At each end of a toy's row of three AA cells, one contact joins the last cell to a wire. The toy shakes and gets dropped.
- It sits in a lipped slot in the compartment's end wall, 13 mm wide and 0.45 mm deep, open toward the door. Measure from the slot's closed end.
- The cell's axis is 7.4 mm from there. Cells are pushed in sideways from the door.
- Depending on the cell's length, its end stands 2.0 to 2.65 mm off the slot's floor.
- At the row's plus end, two ribs 7.8 mm apart stand 3.3 mm off the slot's floor, one on each side of the cell's axis. Only a cell's pip may reach the contact between them; the flat end of a reversed cell must not.
- Behind the closed end is a 1.3 mm wall with an opening at least 4 mm wide. The wire is soldered beyond it.
- Current: 0.35 A in running, 1.2 A at most.
- It is fitted by hand without screws and must stay put when cells are changed. 120,000 a year.

Spring, conductor and solder tag can be one strip. Phosphor bronze of 0.25 mm is springy, carries the current easily and takes solder; nickel plating keeps the touching face clean. It is stamped and folded in one tool.

The base is 12.6 mm wide and slides into the slot. A barb on each edge, 0.45 mm proud, bites into the slot's sides and holds it there.

At the door end the strip turns back on itself round a 0.5 mm radius and becomes a leaf, 7 mm wide and 7.2 mm long. A cell pushed in from the door meets this round nose and slides over it without catching. The leaf is shown pressed to 2.1 mm; free, it has to stand higher than 2.65 mm to reach the shortest cell, but lower than the ribs' 3.3 mm, or a reversed cell would touch it. So it is to be folded 8.5° less than drawn, by 166.7° instead of 175.2°, which makes it 3.1 mm high when free.

A tail, 3.4 mm wide, passes through the opening and has a 1.2 mm hole for the wire.

The model, in CadQuery:

```python
"""Terminal contact, with its leaf pressed. The slot's floor is z = 0; y points to the door and starts 0.1 mm from the slot's closed end."""

import math
import cadquery as cq

SIDES = (-1, 1)
CONTACT_T = 0.25
CONTACT_W = 12.6
LEAF_W = 7
LEAF_L = 7.2
LEAF_R = 0.5
TAIL = (3.4, 5.5)
LEAF_ANGLE = 175.2
LEAF_ROOT = 1
TAIL_HOLE = 1.2
TAIL_EYE = 1.7
BARB, BARB_Y = 0.45, (2, 4)
WELL_Y = 12.2
CONTACT_Y = 25.6
CONTACT_L = CONTACT_Y - WELL_Y - 0.1


def polar(radius, degrees):
    return radius * math.cos(math.radians(degrees)), radius * math.sin(math.radians(degrees))


def leaf():
    centre = cq.Vector(CONTACT_L, CONTACT_T + LEAF_R)
    inner, outer = (
        [centre + cq.Vector(*polar(r, a - 90)) for a in (0, LEAF_ANGLE / 2, LEAF_ANGLE)]
        for r in (LEAF_R, LEAF_R + CONTACT_T)
    )
    reach = cq.Vector(*polar(LEAF_L, LEAF_ANGLE))
    root = cq.Vector(-LEAF_ROOT - 0.5, 0)
    return (
        cq.Workplane("YZ")
        .moveTo(*(outer[0] + root).toTuple()[:2])
        .lineTo(outer[0].x, outer[0].y)
        .threePointArc(outer[1], outer[2])
        .line(reach.x, reach.y)
        .lineTo(*(inner[2] + reach).toTuple()[:2])
        .lineTo(inner[2].x, inner[2].y)
        .threePointArc(inner[1], inner[0])
        .line(root.x, root.y)
        .close()
        .extrude(LEAF_W / 2, both=True)
    )


half = CONTACT_W / 2
strip = (
    cq.Workplane("XY")
    .box(CONTACT_W, CONTACT_L - LEAF_ROOT, CONTACT_T, centered=(True, False, False))
    .edges("|Z")
    .fillet(0.5)
)
for s in SIDES:
    barb = (
        cq.Workplane("XY")
        .polyline([(s * half, BARB_Y[0]), (s * (half + BARB), BARB_Y[1]), (s * half, BARB_Y[1])])
        .close()
        .extrude(CONTACT_T)
    )
    strip = strip.union(barb)

tail = (
    cq.Workplane("XY", origin=(0, -TAIL[1], 0))
    .box(TAIL[0], TAIL[1] + 1, CONTACT_T, centered=(True, False, False))
    .edges("|Z")
    .fillet(0.5)
)
eye = cq.Workplane("XY").center(0, TAIL_EYE - TAIL[1]).circle(TAIL_HOLE / 2).extrude(CONTACT_T)

result = strip.union(tail.cut(eye)).union(leaf())
```
